The last thing to touch the floor behind a scrubber is this flexible blade, which must wipe up a film of dirty water and hold it in the suction until it is drawn off. It wraps the back of a housing with a 614 mm radius, which ends 45° to each side of the middle, under a strap that reaches from 24 to 59 mm above the floor; six M6 screws go through both at 50 high, at 7°, 21° and 35° to each side. Its tips must lie at least 460 mm from the centre line to catch water in turns, its edge is pressed 3 to 5 mm into the floor by its carrier, and 2,000 are required yearly, apart from spares.

Wiping needs one unbroken edge, so this strip has no openings at the floor. It is cut from 4 mm chloroprene sheet, which resists detergent and has enough body to spring back against the floor behind the suction.

Housing and strap end at 45°, where the blade would reach only 618 × sin 45° = 437 mm from the centre line. It runs on to 49°, and its tips reach 466. The last 4° are unsupported, about 43 mm at each end. They bend aside when they brush a wall.

The height of 60 mm leaves 24 free below the strap for the edge to lay over.

Cut flat, the strip is about 1,050 long, with six 6.6 mm holes. It curves to the housing as the screws are tightened, so a worn blade is exchanged for a flat one that packs easily.

CAD program (OpenSCAD, mm):

```openscad
// Rear blade.

$fn = 96;

REAR_X = 480;
REAR_R = 614;
REAR_BLADE = 4;
BLADE_H = 60;
THUMB_Z = 50;
REAR_PITCH = 14;
REAR_ARC = [45, 49];

rear_screws = [for (k = [0:5]) (k - 2.5) * REAR_PITCH];
centre = REAR_X;
radius = REAR_R;
t = REAR_BLADE;
half = REAR_ARC[1];

module rod() {
    translate([radius - 1, 0, THUMB_Z])
        rotate([0, 90, 0])
            cylinder(d = 6.6, h = 10);
}

translate([centre, 0, 0])
    difference() {
        rotate([0, 0, -half])
            rotate_extrude(angle = 2 * half, $fn = 720)
                translate([radius, 0])
                    square([t, BLADE_H]);

        for (angle = rear_screws)
            rotate([0, 0, angle])
                rod();
    }
```
